- Keeps a motor coil's wire off one flank of its steel tooth.
- Datum: x from the motor's axis, y from the tooth's centreline, z from the middle of the stack.
- Tooth: flank at y = 3, between the back of the tip at x = 24.5 and the yoke at x = 33.4, with 0.5 mm corner radii. The tip reaches out to y = 4.8. The stack ends at z = ±22.5.
- Beyond each end stands a plastic cap, flush with the flank at y = 3.
- The coil needs 8.4 mm between the liner's walls, and starts at y = 3.25.
- The slot's middle, shared with the next coil, lies at y = 6.56 by the tip and 8.95 by the yoke.
- About 120 V between phases, which the drive chops from rectified mains of up to 240 V: the wire sees pulses of 240 × √2 = 340 V, and up to twice that, 680 V, where a long cable from the drive reflects them. Wire at up to 110 °C, wound under tension.
- After winding, epoxy resin is moulded round the end turns and through the slots.
- 1.44 million a year.

Only 0.25 mm is free between steel and wire, too thin to mould over a length of 50 mm. Polyester film of that thickness insulates, stands the heat and folds cleanly. Blanks are cut on a steel-rule die and folded hot into a channel.

The channel is 8.9 mm wide outside, which fills the slot from tip to yoke and leaves the coil its 8.4 mm. Outer corners of 0.5 mm match the steel, so the film lies flat. One wall rises to y = 6.2 and the other to 8.4, each just short of the slot's middle, because the slot widens outward.

The length is 50 mm, so the film laps each end cap by 2.5 mm. Current creeping from wire to core round the film's ends must cross that lap and the film's edge: 2.5 + 0.25 = 2.75 mm. In the slot there is a shorter way, over the edge of the inner wall and back down to the tip's corner: 0.25 + (6.2 - 4.8) = 1.65 mm. The resin must fill the slot there to close it.

The part in build123d (millimetres):

```python
"""Slot liner. A channel of polyester film on one flank of a tooth; z = 0 is the middle of the stack."""

from build123d import *

STACK_L = 45
TOOTH_W = 6
SLOT_IN, SLOT_OUT = 24.5, 33.4  # from the axis to the back of the tip, and to the yoke
LINER_T, LINER_IN, LINER_OUT = 0.25, 6.2, 8.4
LINER_PROUD = 2.5  # the liner laps the end cap so far: 2.75 of creepage round its ends, from the wire to the core
LINER_HALF = STACK_L / 2 + LINER_PROUD

t, flank = LINER_T, TOOTH_W / 2
with BuildPart() as liner:
    with BuildSketch() as channel:
        Polygon((SLOT_IN, LINER_IN), (SLOT_IN, flank), (SLOT_OUT, flank), (SLOT_OUT, LINER_OUT), (SLOT_OUT - t, LINER_OUT), (SLOT_OUT - t, flank + t), (SLOT_IN + t, flank + t), (SLOT_IN + t, LINER_IN), align=None)
        outer, inner = channel.vertices().group_by(Axis.Y)[:2]
        fillet(outer, 2 * t)
        fillet(channel.vertices().filter_by_position(Axis.Y, flank + t - 1e-3, flank + t + 1e-3), t)
    extrude(amount=LINER_HALF, both=True)

result = liner.part
```
